A tall camera frame stands behind a palletizing robot on two posts. Near the floor, the posts must be held at their distance, kept upright and joined to the robot's base, so that the cameras stay where they were calibrated.

- Posts: 45 mm square, inner faces 3350 mm apart, each on its own levelling foot. They carry most of the frame's weight of about 95 kg.
- Base: a vertical steel face midway between the posts and level with their front faces. It has two M8 threads, 440 mm apart and 105 mm above the floor.
- At each end, a corner bracket and a sloping brace come down on this part's upper face, 52 and 350 mm from the post. Each is held by one M8 screw, and the fitter must be able to shift them.
- A conveyor starts about 100 mm behind the base.
- Installed on site with hand tools; 100 a year.

The posts stand on their own feet, so this part carries little weight. It needs length, stiffness and fixing points that can move. Slotted 6063-T6 profile of 45 × 45 mm gives all three: the brackets clamp to nuts that slide in its upper slot, and it is as wide as the posts, so the faces line up. Steel box section would be stiffer, but every fixing would need a drilled and tapped hole in exactly the right place.

I saw it square to 3350 mm, so that it fits between the posts and its ends set their distance. It comes anodised and needs no further finish.

Two 9 mm holes go through from back to front, 220 mm either side of the middle, for the M8 screws into the base. They run through the 10 mm slots, so the drill meets only the webs round the core. An M8 head would bear on only 2 mm at either side of the open slot and crush it, so a steel plate, 40 mm square and 4.76 mm thick, goes under each head. At 45 mm deep the tie leaves about half of the space before the conveyor free for cables.

The part in build123d (millimetres):

```python
"""Floor tie. It lies along z from its left end, with x down and y to the back."""

from dataclasses import dataclass
from functools import cache
from build123d import *

CLEARANCE = {2.5: 2.9, 3: 3.4, 4: 4.5, 5: 5.5, 6: 6.6, 8: 9.0, 10: 11.0, 12: 13.5, 16: 17.5}
DRILL_POINT = 0.3  # height of a 118 degree point over the diameter
LEAD_IN = 0.5
FRONT = (0, -1, 0)


@dataclass(frozen=True)
class Drilling:
    """A hole from its mouth along a direction. m: tapped, `depth` of thread. sink: countersink. bore: counterbore (diameter, depth)."""

    at: tuple
    along: tuple
    d: float
    depth: float
    m: float = 0
    pitch: float = 0
    blind: bool = False
    sink: float = 0
    bore: tuple = ()
    reamed: bool = False


def clear(at, along, m, depth, **more):
    return Drilling(tuple(at), tuple(along), CLEARANCE[m], depth, **more)


def drilled_depth(hole):
    return hole.depth + 3 * hole.pitch * hole.blind


def drill(holes):
    """Cuts the holes from the part that is being built."""
    cutters = []
    for hole in holes:
        r, end = (hole.m or hole.d) / 2, drilled_depth(hole)
        if hole.sink and hole.bore:
            wide, seat = hole.bore
            side = [(wide / 2, 0), (wide / 2, seat - DRILL_POINT * (wide - hole.sink)), (hole.sink / 2, seat), (r, seat + hole.sink / 2 - r)]
        elif hole.sink:
            side = [(hole.sink / 2 + LEAD_IN, -LEAD_IN), (r, hole.sink / 2 - r)]
        elif hole.bore:
            side = [(hole.bore[0] / 2, 0), (hole.bore[0] / 2, hole.bore[1]), (r, hole.bore[1])]
        else:
            side = [(r, 0)]
        side.append((r, hole.depth))
        if hole.m and hole.blind:
            side += [(hole.d / 2, hole.depth), (hole.d / 2, end)]
        outline = [(0, side[0][1]), *side, (0, end + DRILL_POINT * hole.d * hole.blind)]
        cutters.append(Plane(hole.at, z_dir=hole.along).location * Solid.revolve(section(outline), 360, Axis.Z))
    add(cutters, mode=Mode.SUBTRACT)


def corners(x, y, z=0):
    return [(i * x, j * y, z) for i in (-1, 1) for j in (-1, 1)]


def section(points):
    """Half section of a round piece, from (radius, z) corners."""
    return Face(Wire.make_polygon([(r, 0, z) for r, z in points]))


TIE_BOLTS = 220
PROFILE, PROFILE_CORNER, CORE = 45, 3, 10.2
SLOT = [(5, 22.5), (5, 16.5), (10, 16.5), (10, 14.5), (6, 10)]  # half of a 10 mm slot, from the face inward
CORNER_VOID = (16.75, 6.5)
HALF = PROFILE / 2
GANTRY_X = 1720


@dataclass(frozen=True)
class Strut:
    """A length of slotted profile along z. A mitred one is cut at 45 degrees at both ends; its short side is -x."""

    length: float
    holes: tuple = ()
    mitred: bool = False


def through(z):
    return clear((0, HALF, z), FRONT, 8, PROFILE)


FLOOR_TIE = Strut(2 * (GANTRY_X - PROFILE), tuple(through(GANTRY_X - PROFILE + x) for x in (-TIE_BOLTS, TIE_BOLTS)))


@cache
def profile_section():
    with BuildSketch() as profile:
        RectangleRounded(PROFILE, PROFILE, PROFILE_CORNER)
        Circle(CORE / 2, mode=Mode.SUBTRACT)
        with PolarLocations(0, 4):
            Polygon(*SLOT[::-1], *[(-x, y) for x, y in SLOT], align=None, mode=Mode.SUBTRACT)
        with Locations(*corners(CORNER_VOID[0], CORNER_VOID[0])):
            Rectangle(CORNER_VOID[1], CORNER_VOID[1], mode=Mode.SUBTRACT)
    return profile.sketch


@cache
def make_strut(strut):
    over = PROFILE * strut.mitred
    with BuildPart() as piece:
        extrude(Pos(0, 0, -over) * profile_section(), strut.length + 2 * over)
        if strut.mitred:
            split(bisect_by=Plane((0, 0, 0), z_dir=(1, 0, 1)))
            split(bisect_by=Plane((0, 0, strut.length), z_dir=(1, 0, -1)))
        if strut.holes:
            drill(strut.holes)
    return piece.part


result = make_strut(FLOOR_TIE)
```
